Electrolyte filled into a prismatic battery cell runs down beside the sleeved electrode cores and has to enter through the sleeve's underside, where 4 mm holes lie in two rows, 16 mm either side of the centreline, seven to a row at 24 mm pitch about the middle. A part is needed between that sleeve and the can's floor to keep the holes supplied and to carry the 4 kg of cores, at 2,000,000 a year, lying in carbonate electrolyte at 0 to 45 °C for ten years. The can is 171.66 x 70.1 mm inside, with a 1.5 mm radius round its floor; the sleeve is polypropylene film, 170.6 x 66.2 mm outside with nearly sharp lower edges, it can be heat-tacked, and any height used here is lost to the electrodes.

A flat sheet with channels does both jobs, so I die-cut it from 0.5 mm polypropylene, which can be heat-tacked to the sleeve.

Fourteen channels, 4 mm wide, run in from the long edges, where the electrolyte comes down. Each ends in a half-round centred on one of the sleeve's holes. Between the two rows a band 28 mm wide stays whole and holds the sheet together.

The can's floor is flat over 168.66 x 67.1 mm, inside its radius. At 168 x 66 mm the spacer lies on that flat and doesn't ride up the curve. It also lifts the sleeve's sharp edges: 0.5 mm up, the can is already 170.9 mm long inside, and the 170.6 mm sleeve goes in. On the bare floor it would sit on the radius.

Strength decides nothing here. The cores press with 40 N / 10,000 mm2 = 0.004 MPa.

The part in CadQuery (millimetres):

```python
"""Bottom spacer."""

import cadquery as cq

LINER_R = 2.5
CORE_T = 32
SPACER_L, SPACER_W, SPACER_T, WICK_D, WICK_PITCH, WICK_N = 168, 66, 0.5, 4, 24, 7

result = (
    cq.Workplane("XY")
    .box(SPACER_L, SPACER_W, SPACER_T, centered=(True, True, False))
    .edges("|Z")
    .fillet(LINER_R)
    .faces(">Z")
    .workplane(origin=(0, 0, SPACER_T))
    .rarray(WICK_PITCH, SPACER_W, WICK_N, 2)  # channels that lead electrolyte to the sleeve's holes
    .slot2D(SPACER_W - CORE_T + WICK_D, WICK_D, 90)
    .cutThruAll()
)
```
